A glider's flap is a hollow wedge made of two halves. This half is the top of the left flap and, turned over, the bottom of the right one; six a year. Take the hinge axis as datum, with lengths from the wing root:
- the flap runs from 4 to 1,477 mm;
- the wing's section fixes a round nose about the axis, radius 19 mm at the root and 15.6 mm outboard;
- the trailing edge lies 123 mm behind the axis at the root and 100 mm outboard, 2 mm thick in all.

Hinge blades 3 mm wide and 8 mm high enter the nose at 75, 690 and 1,363 mm. The flap turns 10° up and 40° down. It is driven at 730 mm with up to 6.3 N m and located at the 690 mm hinge. In the sun it may be 25 K warmer than the wing.

The flap is long, thin and driven near its middle, so it needs torsional stiffness at low weight. Two shells bonded into a closed box give that. With 1.2 mm ASA and about 2,300 mm² enclosed, the ends twist by less than 1° at peak torque.

The split runs through the hinge axis and the trailing edge. Each half is then a quarter-round nose and a flat flank, open on one side, and leaves a hollow forming tool without undercut. The smooth outside is the tool's face, which matters where the nose turns close under the wing's skin. A router trims the edges, and 0.08 mm is left off each half for the bond.

Three notches, 8 mm wide, run from the front of the nose to 8 mm behind the axis. They leave 2.5 mm beside each blade. From the 690 mm hinge to the far one, 25 K of sun moves the shell by 1.6 mm, as ASA grows by about 0.095 mm per metre and kelvin. The locating hinge adds 0.25 mm of play. Together that is 1.85 mm, so 0.65 mm stays free. Notches 6 mm wide would leave 1.5 mm, which is 0.35 mm too little, and the flap could bind on its far blade. The same holds for the pieces that share these blades, so their designers are asked to match: the flap's other half needs 8 mm notches too, and the hinge ribs behind the two end notches need their slots widened from 6 to 8 mm. Until both are done the flap can still bind, so it must not be bonded before.

The model, in build123d:

```python
"""Flap shell A."""

import math
from collections import namedtuple
from functools import cache
from build123d import *

SEAM = 0.16  # bond line between two skins
EDGE = 1.0  # half the thickness of a trailing edge
Tip = namedtuple("Tip", "depth setback power fall angle closed step")  # the leading edge falls back by setback over depth
Panel = namedtuple("Panel", "start end lead_in lead_out chord_in chord_out thick camber wall hinge tip")
INNER = Panel(0, 1485, 180, 130, 662, 537, 0.14, 0.035, 1.5, 0.815, None)
TAILPLANE = Panel(-670, 670, 0, 0, 284, 284, 0.12, 0, 1.2, 0.785, Tip(110, 80, 4, 0.6, 80, True, 100))
Surface = namedtuple("Surface", "panel start end hinges horn side door lie lean")
FLAP = Surface(INNER, 4, 1477, (75, 690, 1363), 730, 1, -1, 1, 10)
ELEVATOR = Surface(TAILPLANE, -680, 680, (-540, -170, 170, 540), -85, 1, -1, -1, 0)
SHELL = 1.2
ELEVATOR_NOTCH = (200, 11)  # under the rudder: width, depth
HINGE_NOTCH = 8  # wide enough for the flap to grow in the sun


def between(a, b, count):
    return [a + (b - a) * k / count for k in range(count + 1)]


def plan(panel, y):
    """Leading edge and chord at y."""
    f = (y - panel.start) / (panel.end - panel.start)
    return panel.lead_in + (panel.lead_out - panel.lead_in) * f, panel.chord_in + (panel.chord_out - panel.chord_in) * f


def aerofoil(thick, camber, s):
    """Height over chord of a four-digit section; s squared is the share of the chord, and s is negative below."""
    u = s * s
    half = 5 * thick * (0.2969 * abs(s) - 0.126 * u - 0.3516 * u ** 2 + 0.2843 * u ** 3 - 0.1036 * u ** 4)
    return math.copysign(1, s) * half + camber * u * (1 - u) * (5.5 - 3 * u)


def hinge_section(panel, y):
    """The hinge point at y, the nose radius about it, and the trailing edge."""
    lead, chord = plan(panel, y)
    s = math.sqrt(panel.hinge)
    top, bottom = (chord * aerofoil(panel.thick, panel.camber, k * s) + k * EDGE * s * s for k in (1, -1))
    return Vector(lead - chord * panel.hinge, y, (top + bottom) / 2), 0.985 * (top - bottom) / 2, Vector(lead - chord, y, 0)


def wedge(panel, y):
    """Nose radius, chord behind the hinge and slope of the flanks of a control surface at y."""
    at, radius, tail = hinge_section(panel, y)
    chord = (at - tail).length
    return radius, chord, math.asin(radius / math.hypot(chord, EDGE)) - math.atan2(EDGE, chord)


def wedge_points(panel, y, depth, floor):
    """Nose, middle of the nose arc, start of the flank, and where the flank meets the floor; all depth under the outside."""
    radius, _, slope = wedge(panel, y)
    r, end = radius - depth, math.pi / 2 + slope
    arc = [(r * math.cos(a), r * math.sin(a)) for a in between(math.asin(floor / r), end, 2)]
    return [*arc, (arc[-1][0] - (arc[-1][1] - floor) / math.tan(slope), floor)]


def shell_cutouts(surface):
    with BuildSketch() as cuts:
        for y in surface.hinges:
            with Locations((12, y)):
                SlotOverall(40, HINGE_NOTCH)
        if surface is ELEVATOR:
            with Locations((-wedge(surface.panel, 0)[1], 0)):
                RectangleRounded(2 * ELEVATOR_NOTCH[1], ELEVATOR_NOTCH[0], 4)
    return cuts.sketch


@cache
def make_surface_shell(surface):
    """One half of a control surface: a quarter-round nose and a flat flank."""
    wires = []
    for y in between(surface.start, surface.end, 8):
        outer, inner = ([Vector(a, y, b) for a, b in wedge_points(surface.panel, y, depth, SEAM / 2)] for depth in (0, SHELL))
        chord = wedge(surface.panel, y)[1]
        corners = [outer[2], Vector(-chord, y, EDGE), Vector(-chord, y, SEAM / 2), inner[3], inner[2]]
        wires.append(Wire([Edge.make_three_point_arc(*outer[:3]), *(Edge.make_line(a, b) for a, b in zip(corners, corners[1:])),
                           Edge.make_three_point_arc(*inner[2::-1]), Edge.make_line(inner[0], outer[0])]))
    with BuildPart() as shell:
        add(Solid.make_loft(wires))
        extrude(shell_cutouts(surface), 50, both=True, mode=Mode.SUBTRACT)
    return shell.part


result = make_surface_shell(FLAP)
```
